A cast machine saddle has pockets in each side where fitters reach the nuts of the head above. Please design the cover that keeps chips and coolant splash out of the longest one on each side. It lies in a milled rebate 132 mm long, 40 mm high and 2 mm deep, with 4.5 mm corner radii. Measured from the rebate's centre, the pocket's mouth is 106 x 34 mm, and two M4 tapped holes lie 59.5 mm to left and right at mid height. Nothing but the screw heads may stand out of the saddle's side. The cover carries no load, but it comes off whenever a head is changed, and bare hands hold it. We need 400 a year.

The rebate is 2 mm deep, so 2 mm sheet lies flush. I use mild steel DC01, laser-cut, brushed to take off the sharp edges, and painted against coolant.

The plate is 131 x 39 mm, which leaves 0.5 mm all round for paint and for the rebate's tolerance. It still rests on 2.5 mm of land above and below the mouth, and on 12.5 mm at each end, where the screws are. The corners keep the rebate's 4.5 mm radius.

Two 4.5 mm holes, 119 mm apart, take the M4 screws. Their 0.25 mm of radial play is less than the gap round the edge, so the screws place the cover before it can jam in the rebate. It is symmetrical and fits either way round.

CAD program (FreeCAD, mm):

```python
"""Long pocket cover. Keeps chips out of a pocket. The oiling hole below belongs to another pocket's cover; this one goes without."""

import FreeCAD as App
import Part
from FreeCAD import Vector

SADDLE_L = 700
POCKET_Z, POCKET_H, POCKET_R = 232, 40, 4.5  # the rebates that the covers lie in
POCKET_SCREW_IN = 6.5
POCKET_GAP = 0.5
POCKET_L, POCKET_PITCH = 98, 114
POCKETS = [(163, 132)] + [(294 + k * POCKET_PITCH, POCKET_L) for k in range(4)]  # middle, length
SHEET = 2
OIL_IN = 32
OIL_Z = 225
OIL_XS = (OIL_IN, SADDLE_L - OIL_IN)
OIL_GROOVE_LEGS = 12
NIPPLE_X = OIL_XS[1] - (OIL_XS[1] - OIL_XS[0]) / OIL_GROOVE_LEGS / 2  # along the saddle; only the oiling hole uses it
CLEAR = {4: 4.5, 5: 5.5, 6: 6.6, 8: 9, 10: 11, 12: 13.5}
length = POCKETS[0][1]
oiling = False

cover_l = length - 2 * POCKET_GAP
cover_h = POCKET_H - 2 * POCKET_GAP
cover = Part.makeBox(cover_l, cover_h, SHEET, Vector(-cover_l / 2, -cover_h / 2, 0))
corners = [e for e in cover.Edges if abs(e.BoundBox.ZLength - SHEET) < 0.01]
cover = cover.makeFillet(POCKET_R, corners)

screw_x = length / 2 - POCKET_SCREW_IN
for x in (-screw_x, screw_x):
    cover = cover.cut(Part.makeCylinder(CLEAR[4] / 2, SHEET + 2, Vector(x, 0, -1)))
if oiling:
    cover = cover.cut(Part.makeCylinder(8, SHEET + 2, Vector(NIPPLE_X - POCKETS[-1][0], OIL_Z - POCKET_Z, -1)))

result = cover
Part.show(result)
```
